Two uprights carry a robot's head. Each stands on a 3 mm deck and needs a brace against rocking fore and aft.

- Datum: the upright's outer face at deck level, in the middle of its 40 mm depth.
- The upright is a slotted profile with two vertical slots for M5 nuts in that face, 10 mm ahead of and behind the middle.
- The deck has M5 threads 18 mm outward from the face, 28 mm ahead and 28 mm behind.
- A knock at the head puts up to 68 N m, fore and aft, into the foot of each upright. Two M5 screws up into the upright's end, 20 mm apart, take part of it.
- Legs of another piece stand ahead and behind, and leave 83 mm between them.
- 6,000 a year.

The brace joins a vertical face to a horizontal one, so it is an angle of 3 mm aluminium, laser cut and bent once. It fits either side of the robot.

It is 80 mm long, nearly all that the legs leave, because length gives the deck screws their lever. The web is 80 mm high. Above 24 mm it narrows to the upright's 40 mm, where extra width would touch nothing. Its two screws sit in different slots, at 30 and 68 mm height, so that they hold it against turning.

The web is hardly loaded: 68 N m gives some 24 MPa at the lower hole. The 28 mm foot is the soft link. It bends between its screw and the fold, about 12 mm, and with 40 mm of its length working it yields near 950 N. Over 56 mm that carries about 53 N m. The screws in the upright's end must take the rest.

The model, in CadQuery:

```python
"""Gusset."""

import cadquery as cq

UPRIGHT = (20, 40)
GUSSET_T, GUSSET, GUSSET_FOOT_HOLES, GUSSET_WEB_HOLES = 3, (28, 80, 80), [(18, -28), (18, 28)], [(-10, 30), (10, 68)]
CLEAR = {3: 3.4, 4: 4.5, 5: 5.5, 6: 6.6, 10: 10.5}


foot, length, height = GUSSET

# A strip of sheet with an inner bend radius of one thickness
strip = (
    cq.Workplane("XZ")
    .moveTo(foot, 0)
    .lineTo(2 * GUSSET_T, 0)
    .tangentArcPoint((0, 2 * GUSSET_T), relative=False)
    .lineTo(0, height)
    .lineTo(GUSSET_T, height)
    .lineTo(GUSSET_T, 2 * GUSSET_T)
    .tangentArcPoint((2 * GUSSET_T, GUSSET_T), relative=False)
    .lineTo(foot, GUSSET_T)
    .close()
    .extrude(length / 2, both=True)
)

corner = (
    cq.Workplane("YZ")
    .polyline([(length / 2, 24), (length / 2, height), (UPRIGHT[1] / 2, height)])
    .close()
    .extrude(foot, both=True)
)
foot_holes = cq.Workplane("XY").pushPoints(GUSSET_FOOT_HOLES).circle(CLEAR[5] / 2).extrude(GUSSET_T)
web_holes = cq.Workplane("YZ").pushPoints(GUSSET_WEB_HOLES).circle(CLEAR[5] / 2).extrude(GUSSET_T)

gusset = strip.cut(corner).cut(corner.mirror("XZ")).cut(foot_holes).cut(web_holes)

result = gusset
```
